This is the top of a low deckhouse on an unmanned boat. A hollow mast tower stands on it. Heights are from the keel, x from the bow; the top face lies at 2,440.

What it must meet:
- a front plate, 900 mm wide at x 7,050;
- two side plates, running aft from that plate's corners and spreading by 5 degrees each, to x 8,250;
- ramps on both sides, whose upper edges lie at x 8,290, and aft of them the hull's upper sides, about 1,100 mm off the centreline;
- a sloping back plate at x 8,590;
- beams underneath, 395 mm each side of the centreline, a bulkhead at x 7,350 and a frame at x 8,550.

The tower weighs about 250 kg, sees 4 g, and its side walls stand over the beams. A connector panel of 290 x 220 mm is bedded on the roof at x 7,960; its sockets hang through over 192 x 124 mm. The sea loads the open parts with 5 kPa. Four a year.

One flat plate covers the whole outline, a tongue with a broad strip across its after end, so no seam crosses the area under the tower. It is 5052-H32 sheet, laser cut, welded in and painted.

Most of the tower's 10 kN (250 kg at 4 g) goes from its side walls straight through the plate into the beams, so the roof hardly bends under it. The open strips ahead of and behind the tower are about 300 mm wide: 0.5 x 0.005 x (300/5)² = 9 MPa at 5 mm. The thickness therefore follows the plates around it, for even welds.

The opening for the connectors is 240 x 170 mm with 20 mm corners. That leaves about 23 mm round the sockets, and 25 mm all round on which the panel is bedded in sealant.

Front, side, ramp and back edges meet their neighbours at outside corners, welded in the open vee.

The part in FreeCAD (millimetres):

```python
"""Roof."""

import math
import FreeCAD as App
import Part
from FreeCAD import Vector

TUMBLEHOME = 22
SHELL_T = 5
UPPER_ROLL, UPPER_TAPER = (7200, -1575, 1400), 0.045
ROOF_Z, ROOF_X, RAMP_SLOPE, BACK_SLOPE = 2440, (8290, 8590), 12.8, 50
PLINTH_CORNER, PLINTH_FRONT_SLOPE, PLINTH_SIDE_SLOPE, PLINTH_SPREAD = (7050, -450, ROOF_Z), 30, 50, 5
CONNECTOR_X = 7960
CONNECTOR_WAY = (240, 170)
GAP = 0.02


def sin(a):
    return math.sin(math.radians(a))


def cos(a):
    return math.cos(math.radians(a))


def ridge(slope):
    """An outside corner, welded in the open vee."""
    return SHELL_T * math.tan(math.radians(slope / 2)) + GAP


def plinth_side(x):
    """y of the roof's port edge along the plinth."""
    px, py, _ = PLINTH_CORNER
    return py + (ridge(PLINTH_SIDE_SLOPE) - (x - px) * sin(PLINTH_SPREAD)) / cos(PLINTH_SPREAD)


def within_upper(x):
    """y of the roof's port edge, butted against the upper side plate's inner face."""
    ux, uy, uz = UPPER_ROLL
    inner = SHELL_T * math.hypot(1, UPPER_TAPER) + GAP * math.hypot(UPPER_TAPER, cos(TUMBLEHOME))
    return uy + (UPPER_TAPER * (x - ux) + (ROOF_Z - uz) * sin(TUMBLEHOME) + inner) / cos(TUMBLEHOME)


def window(x, y, z, length, width, r, depth=30):
    box = Part.makeBox(length, width, 2 * depth, Vector(x - length / 2, y - width / 2, z - depth))
    upright = [e for e in box.Edges if abs(e.BoundBox.ZLength - 2 * depth) < 0.01]
    return box.makeFillet(r, upright)


front = PLINTH_CORNER[0] + ridge(PLINTH_FRONT_SLOPE)
ramp = ROOF_X[0] + ridge(RAMP_SLOPE)
back = ROOF_X[1] - ridge(BACK_SLOPE)

port = [
    (front, plinth_side(front)),
    (ramp, plinth_side(ramp)),
    (ramp, within_upper(ramp)),
    (back, within_upper(back)),
]
outline = port + [(x, -y) for x, y in reversed(port)]
points = [Vector(x, y, ROOF_Z - SHELL_T) for x, y in outline]

roof = Part.Face(Part.makePolygon(points + points[:1])).extrude(Vector(0, 0, SHELL_T))
result = roof.cut(window(CONNECTOR_X, 0, ROOF_Z, *CONNECTOR_WAY, 20))
Part.show(result)
```
